A push-pull rod moves a robot's forearm through this crank. Datum: the elbow axis and the bearing ring's outer face; z outward, angles from the crank's own line.

The ring has a 90 mm bore. Twelve M10 screws pass through it into the forearm, at 58 mm radius, 37° and every 26° on. A 16 mm dowel stands 16 mm proud at 72 mm radius, 102°.

The rod's pin, 34.99 mm, is at 100 mm radius. Its ball is 25 mm wide, centred at z = 38. The rod's eye is 26 mm thick and 79 mm across, and opens 50 mm wide round the ball; the rod sweeps from -15° to -165° and slants 3.2° toward the ring. A plate holding the pin's outer end lies at z = 54, with M10 screws at 42, 79, 107 and 135° and 16 mm dowels at 60 and 154°, all at 86.5 mm radius.

Room: 285 mm bore, 68 mm deep. A 64 mm hole through the crank's middle lets in the anvil against which the elbow's pivot pin is pressed into the arm. Peak 116 kN in the rod, 3,000 N m, reversing. 400 a year.

The 116 kN acts 12.5 mm off the web's boss. A pin held at one end would see 344 MPa there, reversing, at the edge of its press fit, and could crack. So the crank carries it at both ends: in its web, and through the plate on a raised land.

At its foot, the land runs from 33 to 165° at 70.5 to 102.5 mm radius, on the side that the rod never sweeps, and rises to z = 54. The web's face slopes away from the pin as the rod does, and a 42 mm boss meets the ball at z = 25.5.

A web with a tall curved land is costly to mill from solid, so it is a steel casting of 42CrMo4, quenched and tempered. The face on the ring, pilot, boss, land and holes are milled. A sharp corner at the land's foot could crack under the reversing load, so the foot has a 5 mm fillet. The ring screws' head holes trim its thin edge, and the dowel's slot breaks into it over 16 of its inner 149 mm. The cast walls have 2° of draft, without which the pattern would tear the mould. The land so narrows from 32 mm to 29 at its top, which leaves 6.6 mm of steel beside the plate's dowels. The pin's bore is 34.96 mm, a press fit.

A 4 mm pilot in the ring's bore centres the crank. The dowel's slot is longer radially, so it takes only torque. The nose reaches 136 mm, 6.5 mm inside the bore.

The part in FreeCAD (millimetres):

```python
"""Upper crank. Here the ring's outer face is at z = 90, and the crank's own line lies at -5 degrees."""

import math
import FreeCAD as App
import Part
from FreeCAD import Vector

# M10 screws
PITCH = 1.5
CLEAR = 11
COUNTERBORE = 18
FIT = 0.04  # what the slot is wider than its dowel
PRESS = 0.04  # what the pin's bore is under 35 mm
BOND = 0.02  # what the pilot is under the ring's bore


def sin(a):
    return math.sin(math.radians(a))


def cos(a):
    return math.cos(math.radians(a))


def polar(r, a, centre=Vector(0, 0, 0)):
    return centre + Vector(r * cos(a), r * sin(a), 0)


def sector(inner, outer, a0, a1, r):
    """Part of a ring about the origin, with a radius on its four corners."""
    return [
        (Vector(0, 0, 0), outer, a0, a1),
        (polar(outer - r, a1), r, a1, a1 + 90),
        (polar(inner + r, a1), r, a1 + 90, a1 + 180),
        (Vector(0, 0, 0), inner, a1, a0),
        (polar(inner + r, a0), r, a0 + 180, a0 + 270),
        (polar(outer - r, a0), r, a0 + 270, a0 + 360),
    ]


def dowel_slot(d, r, a):
    """A dowel's slot at radius r and angle a, longer along the line from the elbow axis."""
    return [(polar(r + 1, a), (d + FIT) / 2, a - 90, a + 90), (polar(r - 1, a), (d + FIT) / 2, a + 90, a + 270)]


ARM_L = 1200
ELBOW_BEARING = (90, 222, 32)
ELBOW_BEARING_Z = 56
EAR_FACE = ELBOW_BEARING_Z - 2
PILOT_L = 4
CRANK_R = 100
CRANK_LEAD = -5
ROD_LOW_Z = 60
ROD_HIGH_Z = 128
ROD_BEARING = (35, 55, 25)
ROD_EYE_T = 26
HIGH_WEB_Z = 90
HIGH_WEB_R = 86
CRANK_PIN_BORE = ROD_BEARING[0] - PRESS
CRANK_BOSS_D = 42
FOOT_R = 5  # the fillet at the land's foot
DRAFT = 2  # degrees, on the cast walls
FLARE = 2 * math.tan(math.radians(DRAFT))  # what the draft adds to a diameter for each mm of height
BALL_FACE = ROD_BEARING[2] / 2
LAND_Z, LAND_R, LAND_ARC, CRANK_PLATE_T = 16, 103, (38, 160), 12  # the plate lies on a raised land, on the side that the rod never sweeps; z counts outward from the middle of the ball
CRANK_NOSE_R = 36
CRANK_FLANK = math.degrees(math.acos((LAND_R - CRANK_NOSE_R) / CRANK_R))
CRANK_DOWELS, CRANK_DOWEL = [polar(86.5, a) for a in (60, 154)], (16, 32)
ROD_SLANT = math.degrees(math.atan2(ROD_HIGH_Z - ROD_LOW_Z, ARM_L))
EAR_DOWEL, EAR_DOWEL_Z = (16, 70), 36  # stands in the bearing's ring
EAR_SLOT = dowel_slot(EAR_DOWEL[0], 72, CRANK_LEAD + 102)  # in crank and forearm: their pilots centre them, and the dowel takes only the torque
HIGH_SIDE = App.Placement(Vector(0, 0, ROD_HIGH_Z), App.Rotation(Vector(0, 0, 1), CRANK_LEAD))
ON_PIN = Vector(CRANK_R, 0, 0)
EAR_SCREWS, EAR_SEAT_Z, EAR_SUNK = [polar(58, CRANK_LEAD + 37 + 26 * k) for k in range(12)], 95, 18
CRANK_PLATE_SCREWS, CRANK_PLATE_SCREW_L = [polar(86.5, a) for a in (42, 79, 107, 135)], 30


def outline(arcs, z, inset=0):
    """A closed wire of arcs (centre, radius, from, to) and the lines between them; clockwise arcs are hollow."""
    marks = []
    for centre, r, a0, a1 in arcs:
        r += -inset if a1 > a0 else inset
        marks.append([polar(r, a, centre + Vector(0, 0, z)) for a in (a0, (a0 + a1) / 2, a1)])
    edges = []
    for (start, middle, end), following in zip(marks, marks[1:] + marks[:1]):
        edges.append(Part.Arc(start, middle, end).toShape())
        if (following[0] - end).Length > 1e-4:
            edges.append(Part.LineSegment(end, following[0]).toShape())
    return Part.Wire(edges)


def drafted(arcs, z0, z1):
    """An outline raised from z0 to z1, with draft toward z1."""
    return Part.makeLoft([outline(arcs, z0), outline(arcs, z1, (z1 - z0) * FLARE / 2)], True, True)


def turned(profile, at=Vector(0, 0, 0)):
    """A turned body from (diameter, z) points."""
    points = [Vector(d / 2, 0, z) for d, z in profile]
    face = Part.Face(Part.makePolygon(points + points[:1]))
    return face.revolve(Vector(0, 0, 0), Vector(0, 0, 1), 360).translated(at)


def floor(r):
    """The web's face at r from the pin."""
    return -ROD_EYE_T / 2 - 2 - r * sin(ROD_SLANT)


def crank_outline(hub_r):
    """Round the nose, the land, the land's far corner and the hub."""
    corner = polar(21, LAND_ARC[1] + 90, polar(LAND_R, LAND_ARC[1]))
    corner_r = 8
    a0 = LAND_ARC[1]
    a1 = math.degrees(math.atan2(corner.y, corner.x) + math.acos(hub_r / corner.Length))
    hub_flank = math.degrees(math.acos((hub_r - CRANK_NOSE_R) / CRANK_R))
    return [
        (ON_PIN, CRANK_NOSE_R, -hub_flank, CRANK_FLANK),
        (Vector(0, 0, 0), LAND_R, CRANK_FLANK, a0),
        (polar(-corner_r / cos((a1 - a0) / 2), (a0 + a1) / 2, corner), corner_r, a0, a1),
        (Vector(0, 0, 0), hub_r, a1, 360 - hub_flank),
    ]


def crank_web(back, hub_r, land_r):
    """Web, boss and land. The web falls away from the pin, as the slanted rod does."""
    # web and land are drawn too wide, so that the fillet runs right round the foot, and are then cut to the outline
    web = turned([(0, back - 1), (480, back - 1), (480, floor(240)), (0, floor(0))], ON_PIN)
    web = web.fuse(drafted(sector(land_r, LAND_R + 15, *LAND_ARC, 8), back, LAND_Z)).removeSplitter()
    foot = [e for e in web.Edges if all(floor(230) < v.Z < floor(40) for v in e.Vertexes)]
    web = web.makeFillet(FOOT_R, foot)
    web = web.common(drafted(crank_outline(hub_r), back, LAND_Z + 1))
    boss_top = -BALL_FACE
    boss_h = boss_top - floor(30)
    boss = Part.makeCone((CRANK_BOSS_D + FLARE * boss_h) / 2, CRANK_BOSS_D / 2, boss_h, ON_PIN + Vector(0, 0, floor(30)))
    return web.fuse(boss).removeSplitter()


def crank_holes(back):
    """The pin's bore with its lead-in, the dowels' holes and the plate's threads."""
    lead = 0.5
    holes = [turned([
        (0, -BALL_FACE),
        (CRANK_PIN_BORE + 2 * lead, -BALL_FACE),
        (CRANK_PIN_BORE, -BALL_FACE - lead),
        (CRANK_PIN_BORE, back),
        (0, back),
    ], ON_PIN)]
    dowel_low = LAND_Z + CRANK_PLATE_T - CRANK_DOWEL[1]
    for p in CRANK_DOWELS:
        holes.append(Part.makeCylinder(CRANK_DOWEL[0] / 2, LAND_Z - dowel_low, p + Vector(0, 0, dowel_low)))
    # blind threads, with the drill's run-out
    d, core = 10, 10 - PITCH
    top = LAND_Z + 0.2
    end = LAND_Z + CRANK_PLATE_T - CRANK_PLATE_SCREW_L - 2 * PITCH
    low = end - 2 * PITCH
    for p in CRANK_PLATE_SCREWS:
        holes.append(turned([(0, top), (d, top), (d, end), (core, end), (core, low), (0, low)], p))
    return holes


def upper_crank_casting():
    crank = crank_web(HIGH_WEB_Z - ROD_HIGH_Z, HIGH_WEB_R, 70).transformed(HIGH_SIDE.toMatrix())
    pilot_d, pilot_z, c = ELBOW_BEARING[0] - BOND, HIGH_WEB_Z - PILOT_L, 0.5
    pilot = turned([(0, pilot_z), (pilot_d - 2 * c, pilot_z), (pilot_d, pilot_z + c), (pilot_d, HIGH_WEB_Z), (0, HIGH_WEB_Z)])
    crank = crank.fuse(pilot).removeSplitter()
    bore_h = ROD_HIGH_Z - HIGH_WEB_Z + 10
    return crank.cut(Part.makeCone(32, (64 + FLARE * bore_h) / 2, bore_h, Vector(0, 0, HIGH_WEB_Z - 10)))


crank = upper_crank_casting()
for hole in crank_holes(HIGH_WEB_Z - ROD_HIGH_Z):
    crank = crank.cut(hole.transformed(HIGH_SIDE.toMatrix()))
for p in EAR_SCREWS:
    crank = crank.cut(turned([
        (0, EAR_FACE - 0.5),
        (CLEAR, EAR_FACE - 0.5),
        (CLEAR, EAR_SEAT_Z),
        (COUNTERBORE, EAR_SEAT_Z),
        (COUNTERBORE, EAR_SEAT_Z + EAR_SUNK),
        (0, EAR_SEAT_Z + EAR_SUNK),
    ], p))
slot_h = EAR_DOWEL_Z + EAR_DOWEL[1] + 2 - HIGH_WEB_Z
crank = crank.cut(Part.Face(outline(EAR_SLOT, HIGH_WEB_Z)).extrude(Vector(0, 0, slot_h)))

result = crank.removeSplitter()
Part.show(result)
```
